- Keeps coolant in a drip pan from running out through an opening in its floor. Two alike make one closed frame.
- Opening: 700 × 536 mm, square corners, in 1.9 mm sheet, welded all round.
- Datum: the underside of the pan's centre line, which runs along the middle of the opening. The floor rises 2° to both sides, so at the long edges its underside is 9.4 mm higher.
- Clear passage inside the frame: at least 690 × 525 mm.
- Castings travel across, 70 mm above the datum.
- Splashed with coolant; grippers pass close by.
- 480 a year.

Four strips would need four corner welds. An L-shaped piece with one bend needs half as many: two of them, one turned by half a turn, close the frame.

Each is a 40 mm strip of DC01 with one long and one short leg. At 1.9 mm it matches the floor, so both melt evenly in the weld. The passage inside is 695 × 531 mm.

The strip stands level while the floor slopes. Its lower edge is at the datum, so along the long sides it hangs 9 mm below the floor as a drip edge. Above the floor it stands 29 mm there and 38 mm at the centre line, and its top stays 30 mm under the castings.

The frame is 699 × 535 mm, with 0.5 mm of play all round. Cut and bent sheet varies by about 0.5 mm, so a frame as long as the opening, or with only 0.1 mm of play on each long side, may not go in. The long leg is 699 mm and the short one 533.1 mm, both measured over the bend. The bend's outer radius is 5.9 mm, which leaves a small gap in two of the opening's square corners for the weld to fill.

The part in CadQuery (millimetres):

```python
"""Opening rim."""

import cadquery as cq

GAUGE_14 = 1.9
OPENING_L, OPENING_W, RIM_H, RIM_GAP = 700, 536, 40, 0.5  # length and width of the opening; the rim's height and its play on every side, as cut and bent sheet varies
BEND_R = 4

RIM_X = OPENING_L / 2 - RIM_GAP
RIM_Y = OPENING_W / 2 - RIM_GAP
INNER_X, INNER_Y = RIM_X - GAUGE_14, RIM_Y - GAUGE_14

rim = (
    cq.Workplane("XY")
    .polyline([
        (RIM_X, -INNER_Y),
        (RIM_X, RIM_Y),
        (-RIM_X, RIM_Y),
        (-RIM_X, INNER_Y),
        (INNER_X, INNER_Y),
        (INNER_X, -INNER_Y),
    ])
    .close()
    .extrude(RIM_H)
    .edges(cq.selectors.NearestToPointSelector((RIM_X, RIM_Y, RIM_H / 2)))
    .fillet(BEND_R + GAUGE_14)
    .edges(cq.selectors.NearestToPointSelector((INNER_X, INNER_Y, RIM_H / 2)))
    .fillet(BEND_R)
)

result = rim
```
